A tugger's tow pin rises from below through a cart's drawbar eye; this part reaches over the eye so that it can't climb off. Heights are from the floor. The pin is 31.9 mm thick and rises to 390 mm, with its top 4 mm tapered. The tail has a notch 350 mm wide round the pin, from 75 mm ahead of its axis, where a 2 mm wall closes it, to the tail's edge 75 mm behind. The wall reaches up to the deck, with a gap for this part at its top, 100 mm wide and 10 mm high. Above lies the 3 mm steel deck, underside at 392 mm, which continues over the pin as a strip. The eye is 80 mm across, fills 346 to 366 mm, and needs 10 mm more to tilt. A jolting drawbar can push up with 300 N. 300 a year.

The deck's strip alone begins above the pin's top, so it can't enclose it. A plate under it has to come down over the pin, and stay above 376 mm for the eye. At 10 mm thickness its underside is at 382 mm: the pin enters by 8 mm, half of it at full diameter, and the eye keeps 16 mm above it.

The hole is 34 mm, which leaves the pin 1 mm all round for welding scatter. The arm is 100 mm wide, more than the eye's 80, and ends at the tail with rounded corners.

An upward jolt of 300 N, 79 mm from the root, bends the arm with 14 MPa. The thin deck behind it is the weaker place, so the plate widens to 220 mm over a length of 64 mm ahead of the notch, and spreads the load there. It is a flat laser blank in S235, welded under the deck.

CAD program (FreeCAD, mm):

```python
"""Tongue, about the pin's axis: x points to the tail, and z = 0 is its underside, 382 above the floor."""

import FreeCAD as App
import Part
from FreeCAD import Vector

SKIN = 2
TAIL_X = 1270
NOTCH_X = 1120
NOTCH_R = 20
TONGUE_W, TONGUE_T, TONGUE_HOLE = 100, 10, 34
TONGUE_ROOT = (66, 220)
PIN_X = 1195


def plate(points, thickness):
    """A plate through (x, y) corners; a third number is that corner's radius."""
    corners = [Vector(p[0], p[1], 0) for p in points]
    shape = Part.Face(Part.makePolygon(corners + corners[:1])).extrude(Vector(0, 0, thickness))
    for x, y, radius in (p for p in points if len(p) == 3):
        middle = Vector(x, y, thickness / 2)
        edge = min(shape.Edges, key=lambda e: e.CenterOfMass.distanceToPoint(middle))
        shape = shape.makeFillet(radius, [edge])
    return shape


neck, root = NOTCH_X - SKIN - PIN_X, NOTCH_X - SKIN - PIN_X - TONGUE_ROOT[0]
half = [(root, TONGUE_ROOT[1] / 2, 10), (neck - 2, TONGUE_ROOT[1] / 2, 10), (neck - 2, TONGUE_W / 2), (TAIL_X - PIN_X, TONGUE_W / 2, NOTCH_R)]
tongue = plate([(p[0], -p[1], *p[2:]) for p in half] + half[::-1], TONGUE_T)
tongue = tongue.cut(Part.makeCylinder(TONGUE_HOLE / 2, TONGUE_T + 2, Vector(0, 0, -1)))

result = tongue
Part.show(result)
```
